A closed eight-pole servo motor needs the sheets of its stator core, stacked 65.1 mm long and bonded into a 116 mm aluminium bore. A magnet rotor 64.6 mm across turns inside at up to 4000 rpm, so the field alternates at 267 Hz. The core carries twelve coils, one to a tooth, each of 24 turns of 1.3 mm enamelled wire over about 1.6 mm of insulation and play a side; the winder's needle needs a free lane of 2.4 mm. Sheets for 6,000 such cores are needed a year.

At 267 Hz thick iron would waste power in eddy currents, so the sheet is 0.35 mm M270-35A, and 186 of them make the 65.1 mm. For 6,000 cores that is over a million sheets a year, which pays for a stamping die.

The outside is 115.85 mm, which leaves 0.15 mm across the diameter for the bond. The 66 mm bore gives a running gap of 0.7 mm. Each tooth is 9.4 mm wide with parallel flanks, so its insulation slides on straight and the turns lie in even layers. A tooth's flux splits two ways in the yoke, but neighbouring teeth peak a third of a cycle apart, so the yoke's own peak is 0.58 of a tooth's, not half. To match the teeth's density it would have to be 5.4 mm thick. At its thinnest, behind the middle of a slot, it is 4.4 mm, so the field there peaks about 23% denser than in the teeth. I accept that, and the extra iron loss, to keep room for copper.

The tooth tips spread to hold the winding and to gather flux. They leave slot mouths of 3 mm, through which the needle passes.

The model, in FreeCAD:

```python
"""Stator lamination."""

import math
import FreeCAD as App
import Part
from FreeCAD import Vector

SHEET = 0.35
STATOR_D, STATOR_PLAY, BORE_D = 116, 0.15, 66  # epoxy fills the play and cures at 130 C: the frame then grips with 0.15 at 20 C, and still with 0.04 at 100 C
SLOTS, TOOTH_W, TIP_BACK_R, TIP_EDGE_R, YOKE_R, SLOT_MOUTH = 12, 9.4, 34.9, 33.9, 51.8, 3


def polar(radius, angle):
    return radius * math.cos(math.radians(angle)), radius * math.sin(math.radians(angle))


def lean(length, angle):
    """How far a face with that draft moves over that length."""
    return length * math.tan(math.radians(angle))


def turned(points, angle):
    """Corners turned about the origin."""
    c, s = polar(1, angle)
    return [(x * c - y * s, x * s + y * c, *rest) for x, y, *rest in points]


def outline(points):
    """A face through corners; a third number rounds the corner with that radius."""
    corners = []
    for before, point, after in zip(points[-1:] + points[:-1], points, points[1:] + points[:1]):
        p = Vector(point[0], point[1], 0)
        if len(point) == 2:
            corners.append((p, None, p))
            continue
        radius = point[2]
        u = (Vector(before[0], before[1], 0) - p).normalize()
        v = (Vector(after[0], after[1], 0) - p).normalize()
        half = u.getAngle(v) / 2
        setback = radius / math.tan(half)
        middle = p + (u + v).normalize() * (radius / math.sin(half) - radius)
        corners.append((p + u * setback, middle, p + v * setback))
    edges = []
    for (start, middle, end), following in zip(corners, corners[1:] + corners[:1]):
        if middle is not None:
            edges.append(Part.Arc(start, middle, end).toShape())
        edges.append(Part.LineSegment(end, following[0]).toShape())
    return Part.Face(Part.Wire(edges))


def slot_corners():
    """The slot beside the tooth that stands on +Y; it opens into the bore."""
    half, side = 180 / SLOTS, TOOTH_W / 2
    mouth = lambda r: lean(r, half) - SLOT_MOUTH / 2 / math.cos(math.radians(half))
    flank = [(mouth(BORE_D / 2 - 2.5), BORE_D / 2 - 2.5), (mouth(TIP_EDGE_R), TIP_EDGE_R, 0.3), (side, TIP_BACK_R, 0.2), (side, YOKE_R, 0.2)]
    return [*flank, (lean(YOKE_R, half), YOKE_R, 3), *turned([(-x, *rest) for x, *rest in reversed(flank)], -2 * half)]


lamination = Part.makeCylinder((STATOR_D - STATOR_PLAY) / 2, SHEET)
bore = Part.makeCylinder(BORE_D / 2, SHEET)
bore.rotate(Vector(0, 0, 0), Vector(0, 0, 1), 180 / SLOTS)  # its seam falls in a slot mouth
slot = outline(slot_corners()).extrude(Vector(0, 0, SHEET))
slots = [slot.rotated(Vector(0, 0, 0), Vector(0, 0, 1), i * 360 / SLOTS) for i in range(SLOTS)]
lamination = lamination.cut([bore, *slots])

result = lamination
Part.show(result)
```
